Inside a camera housing, a small motor rolls an 85 g camera module by 40 degrees either way, and a holder must join the two. With the motor's output face as datum, the module's back lies 4 mm in front of it. The module is 32 mm wide and high, centred on the roll axis, and has one M3 thread, 6 mm deep, at mid-height of its left and right sides, 14.5 mm in front of the datum. The motor has three M3 threads at radius 11, 5.8 mm deep. All that turns must stay within 28 mm of the axis. The need is 60 a year.

The module is held at its sides and the motor drives from behind, so the natural shape is a U. I laser-cut it from 1.5 mm 5052 and bend it twice, with 1.5 mm inside radii.

The back has three 3.4 mm holes for the motor. Between it and the module 2.5 mm remain, and an M3 button head takes 1.65 mm of that, so the screws go in before the module without touching it.

The arms are 32 mm apart inside and reach 19.5 mm forward, 5 mm past the side screws. M3 x 6 screws enter the module by 4.5 mm. One screw a side lets the module be set level before tightening. Friction then holds it, which is enough for 85 g.

At 32 mm high the U matches the module. Its corners turn at a radius of under 24 mm, inside the 28 mm allowed.

The part in FreeCAD (millimetres):

```python
"""Camera cradle. The roll axis is y and z points up; the motor's output face lies at y = 15.5, with the module in front of it toward -y."""

import math
import FreeCAD as App
import Part
from FreeCAD import Vector

ROLL_MOTOR = (35, 15, 11)
CAMERA = (98, 66, 68)
CAMERA_WALL = 2.5
CRADLE_T, CORE_S, CRADLE_H, CRADLE_TIP, CORE_SCREW_Y = 1.5, 32, 32, -4, 1
ROLL_FACE = CAMERA[1] / 2 - CAMERA_WALL - ROLL_MOTOR[1]
CLEAR = {3: 3.4, 4: 4.5, 5: 5.5, 6: 6.6}
X, Y = Vector(1, 0, 0), Vector(0, 1, 0)


def sin(angle):
    return math.sin(math.radians(angle))


def cos(angle):
    return math.cos(math.radians(angle))


def ring(r, count, start=0):
    return [(r * cos(start + 360 * k / count), r * sin(start + 360 * k / count)) for k in range(count)]


def holes(points, d, depth, out):
    """Cylinders that go into a face from points on it; out points out of the face."""
    return [Part.makeCylinder(d / 2, depth, Vector(*p), out * -1) for p in points]


def block(w, y, r):
    """A block from the cradle's tip to y, with its two upright edges at y rounded."""
    box = Part.makeBox(2 * w, y - CRADLE_TIP, CRADLE_H, Vector(-w, CRADLE_TIP, -CRADLE_H / 2))
    edges = [e for e in box.Edges if abs(e.CenterOfMass.z) < 0.01 and abs(e.CenterOfMass.y - y) < 0.01]
    return box.makeFillet(r, edges)


ROLL_HOLES = ring(ROLL_MOTOR[2], 3, 270)

w, y = CORE_S / 2, ROLL_FACE - CRADLE_T
# The bend has an inner radius of one sheet thickness
cradle = block(w + CRADLE_T, ROLL_FACE, 2 * CRADLE_T).cut(block(w, y, CRADLE_T))
cutters = holes([(u, ROLL_FACE, v) for u, v in ROLL_HOLES], CLEAR[3], CRADLE_T, Y)
for s in (-1, 1):
    cutters += holes([(s * w, CORE_SCREW_Y, 0)], CLEAR[3], CRADLE_T, X * -s)

result = cradle.cut(cutters).removeSplitter()
Part.show(result)
```
